In a toy-sized gearmotor, this gear turns the drive through a right angle and passes it on: 3:1 down from the motor, then 4:1 into the next wheel. It spins freely at up to 3,200 rpm on a fixed 2 mm steel pin, greased, and carries 0.005 N m at stall. Heights count from the motor's axis, which crosses the pin's. The motor's acetal pinion has 8 teeth, module 0.5, 20 degrees, shift +0.35 and a 5.2 mm tip circle, and spans 4.6 to 11.5 mm from the pin. The next wheel, also acetal, has 36 teeth with shift -0.4, lies 11.25 mm away between heights -1.3 and 0.7, and overhangs this gear. A thrust face waits at -4.0, another gear's back at 2.9, and a 5.6 mm shaft stands on the next wheel's axis. We need 80,000 a year.

3:1 from 8 teeth means 24 crown teeth, and 4:1 into 36 means a 9-tooth pinion. Both are moulded as one piece in nylon, which runs against acetal on both sides.

The crown teeth stand between radii of 5.9 and 7 mm, and at the inner end they have the shape of the rack that rolls with the motor pinion there. Further out they are up to 0.07 mm slimmer on each flank than such a rack, so they bear mainly at the inner end. Their tips stop at height -1.75, which leaves 0.45 mm under the overhanging wheel. The disc behind them, 7.1 mm in radius, clears the neighbouring shaft by more than 1 mm.

Nine teeth are few, so the small pinion has a +0.4 shift for thicker roots and a shortened tip. That matches the wheel's -0.4 and keeps the 11.25 mm centres. Its teeth are chamfered at the top, where the next wheel slides into mesh.

The 2.06 mm bore runs the full 6.7 mm, which steadies the gear against the crown mesh's push to one side. The gear has 0.1 mm of end play at each end.

The part in FreeCAD (millimetres):

```python
"""Crown gear."""

import math

import FreeCAD as App
import Part
from FreeCAD import Vector

CASE_T = 18.8
CASE_WALL = 1.2
PIN_D = 2
GEAR_PLAY = 0.06
END_PLAY = 0.1
LEAD_IN = 0.3
MODULE, PRESSURE_ANGLE, DEDENDUM, TOOTH_THINNING = 0.5, 20, 1.2, 0.05
MOTOR_PINION, CROWN_TEETH = (8, 0.35, 0.85), 24
FIRST_PINION = (9, 0.4, 0.85)
CROWN_RADII, CROWN_BACK, CROWN_ROOT, CROWN_TIP = (5.9, 7), -3.9, -2.75, -1.75
THIRD_Z = (2.9, 4.8)
HALF_T = CASE_T / 2
CEILING = HALF_T - CASE_WALL


def polar(radius, degrees, z):
    return Vector(radius * math.cos(math.radians(degrees)), radius * math.sin(math.radians(degrees)), z)


def lead_in(diameter, z):
    """The chamfer at the mouth of a bore that opens toward z."""
    return Part.makeCone(diameter / 2 + LEAD_IN, diameter / 2 - END_PLAY, LEAD_IN + END_PLAY, Vector(0, 0, z))


def half_tooth(wheel, radius):
    """Half the angle, in degrees, that an involute tooth takes up at a radius."""
    teeth, shift, _ = wheel
    angle = math.radians(PRESSURE_ANGLE)
    pitch_r = MODULE * teeth / 2
    thickness = MODULE * (math.pi / 2 + 2 * shift * math.tan(angle)) - TOOTH_THINNING
    there = math.acos(min(1, pitch_r * math.cos(angle) / radius))
    return math.degrees(thickness / (2 * pitch_r) + math.tan(angle) - angle - math.tan(there) + there)


def gear_outline(wheel, z):
    """Involute spur gear on a plane at z, with a tooth on +x."""
    teeth, shift, addendum = wheel
    pitch_r = MODULE * teeth / 2
    root, tip = pitch_r + MODULE * (shift - DEDENDUM), pitch_r + MODULE * (shift + addendum)
    # The flanks are radial from the root up to the base circle
    start = pitch_r * math.cos(math.radians(PRESSURE_ANGLE))
    flank = [(r, half_tooth(wheel, r)) for r in (start, (start + tip) / 2, tip)]
    foot = half_tooth(wheel, start)
    step = 360 / teeth
    edges = []
    for i in range(teeth):
        turn = i * step
        rising = [polar(r, turn - half, z) for r, half in flank]
        falling = [polar(r, turn + half, z) for r, half in reversed(flank)]
        root_in, root_out = polar(root, turn - foot, z), polar(root, turn + foot, z)
        next_root = polar(root, turn + step - foot, z)
        edges += [
            Part.LineSegment(root_in, rising[0]).toShape(),
            Part.Arc(*rising).toShape(),
            Part.Arc(rising[-1], polar(tip, turn, z), falling[0]).toShape(),
            Part.Arc(*falling).toShape(),
            Part.LineSegment(falling[-1], root_out).toShape(),
            Part.Arc(root_out, polar(root, turn + step / 2, z), next_root).toShape(),
        ]
    return Part.Face(Part.Wire(edges))


def crown_tooth_section(radius):
    """The rack that runs with the motor's pinion at this radius, slimmed at the root where needed to keep 0.25 mm between teeth."""
    rolling = radius * MOTOR_PINION[0] / CROWN_TEETH
    lean = math.tan(math.acos(MODULE * MOTOR_PINION[0] / 2 * math.cos(math.radians(PRESSURE_ANGLE)) / rolling))
    half_pitch = math.pi * radius / CROWN_TEETH
    half = half_pitch - rolling * math.radians(half_tooth(MOTOR_PINION, rolling)) - TOOTH_THINNING
    at_root, at_tip = (min(half - (z + rolling) * lean, half_pitch - MODULE / 4) for z in (CROWN_ROOT, CROWN_TIP))
    return Part.makePolygon([
        Vector(radius, -at_root, CROWN_ROOT),
        Vector(radius, at_root, CROWN_ROOT),
        Vector(radius, at_tip, CROWN_TIP),
        Vector(radius, -at_tip, CROWN_TIP),
        Vector(radius, -at_root, CROWN_ROOT),
    ])


def pinion_teeth(wheel, foot, top):
    """The teeth are chamfered at the top, where the next wheel slides into mesh."""
    teeth, shift, addendum = wheel
    tip = MODULE * (teeth / 2 + shift + addendum)
    pinion = gear_outline(wheel, foot).extrude(Vector(0, 0, top - foot))
    return pinion.common(Part.makeCone(tip - LEAD_IN + top - foot, tip - LEAD_IN, top - foot, Vector(0, 0, foot)))


def gear_bore(diameter, back, top):
    """A bore with its lead-in at the wheel's back."""
    bore = Part.makeCylinder(diameter / 2, top - back, Vector(0, 0, back))
    return bore.fuse(lead_in(diameter, back))


tooth = Part.makeLoft([crown_tooth_section(r) for r in CROWN_RADII], True, True)
crown = Part.makeCylinder(CROWN_RADII[1] + END_PLAY, CROWN_ROOT - CROWN_BACK, Vector(0, 0, CROWN_BACK))
teeth = [tooth.rotated(Vector(0, 0, 0), Vector(0, 0, 1), i * 360 / CROWN_TEETH) for i in range(CROWN_TEETH)]
pinion = pinion_teeth(FIRST_PINION, CROWN_ROOT, THIRD_Z[0] - END_PLAY)
crown = crown.multiFuse(teeth + [pinion]).removeSplitter()
crown = crown.cut(gear_bore(PIN_D + GEAR_PLAY, CROWN_BACK, CEILING)).removeSplitter()

result = crown
Part.show(result)
```
